Two packs of seven steel sheets, each 3.5 mm thick, form the rotor of a 1.8° hybrid stepper, with a flat magnet bonded between them. Required is the sheet that closes each pack on the magnet's side: two a motor, 6,000 a year.
- The sheet below has four pegs, 1.5 mm across and 0.25 mm high, on a 15 mm circle at 45° to the flat. They must lock into this sheet, yet nothing may stand out toward the magnet, which is 19 mm across with a 7.3 mm bore.
- Shaft seat: knurled, 7.00 mm with one flat 3.00 mm off axis, to be gripped by a press fit.
- Stator: 26 mm bore, teeth at 7.2° pitch, air gap 0.05 mm.
- Both packs are identical. One is turned over on the same flat, and its teeth must then stand half a pitch from the other's.

Where its neighbour has pegs, this sheet has four 1.5 mm holes right through. The 0.25 mm pegs end inside its 0.5 mm thickness, so the magnet gets a flat face to bond to.

The outline has 50 teeth on 25.9 mm, which leaves 0.05 mm to the stator. That is the ground size: stamped and pressed packs don't run true enough for such a gap, so the die must cut the rim at 26.1 mm, and both packs are ground to 25.9 mm on their shaft. The gaps are 1.08 mm wide at the rim, against a pitch of π × 25.9 / 50 = 1.63 mm, so the teeth take a third of it. They are set a quarter pitch, 1.8°, off the flat. Turned over, they stand a quarter pitch the other way, and the two packs end up half a pitch apart with no second outline.

The bore is 6.96 mm with its flat at 2.98 mm, 0.04 mm under the seat for the press. It is stamped from M400-50A; punching the pegs right through once a pack also separates one pack from the next in the die.

The part in CadQuery (millimetres):

```python
"""Rotor end lamination."""

from math import cos, radians, sin, sqrt
import cadquery as cq

SHEET = 0.5
ROTOR_TEETH = 50
STATOR_BORE = 26
AIR_GAP = 0.05
LOCK_D = 1.5
CORE_LOCKS, CORE_LOCK_CIRCLE = 4, 15  # the neighbour's pegs, for which this sheet is pierced
TOOTH_GAP, TOOTH_FLOOR, TOOTH_DEPTH = 1.08, 0.9, 0.7  # the teeth take a third of the pitch
CORE_SEAT_D = 7
CORE_FLAT = 3
CORE_GRIP = 0.04
ROTOR_D = STATOR_BORE - 2 * AIR_GAP


def polar(r, angle):
    return r * cos(radians(angle)), r * sin(radians(angle))


def circle_of(d, count, start=0):
    return [polar(d / 2, start + 360 * k / count) for k in range(count)]


CORE_PEGS = circle_of(CORE_LOCK_CIRCLE, CORE_LOCKS, 180 / CORE_LOCKS)


def tooth_gaps(d, count, start):
    """Tapered gaps that run inward from a diameter, and start a little before it."""
    mouth, floor = d / 2 + TOOTH_DEPTH / 2, d / 2 - TOOTH_DEPTH
    mouth_w = TOOTH_GAP + (TOOTH_GAP - TOOTH_FLOOR) / 2
    corners = [
        (0, -TOOTH_FLOOR / 2),
        (mouth - floor, -mouth_w / 2),
        (mouth - floor, mouth_w / 2),
        (0, TOOTH_FLOOR / 2),
    ]
    gap = cq.Workplane("XY").polyline(corners).close().extrude(SHEET).val()
    return cq.Workplane("XY").polarArray(floor, start, 360, count).eachpoint(lambda loc: gap.moved(loc))


def core_seat(grip=0):
    """Round, with one flat toward +y."""
    r, flat = (CORE_SEAT_D - grip) / 2, CORE_FLAT - grip / 2
    x = sqrt(r**2 - flat**2)
    return cq.Workplane("XY").moveTo(-x, flat).threePointArc((0, -r), (x, flat)).close().extrude(SHEET)


def rotor_blank():
    """The teeth stand a quarter pitch off the flat, so a core that is turned over stands half a pitch from the other."""
    return (
        cq.Workplane("XY")
        .circle(ROTOR_D / 2)
        .extrude(SHEET)
        .cut(tooth_gaps(ROTOR_D, ROTOR_TEETH, 360 * 0.25 / ROTOR_TEETH))
        .cut(core_seat(CORE_GRIP))
    )


pegs = cq.Workplane("XY").pushPoints(CORE_PEGS).circle(LOCK_D / 2).extrude(SHEET)

result = rotor_blank().cut(pegs)
```
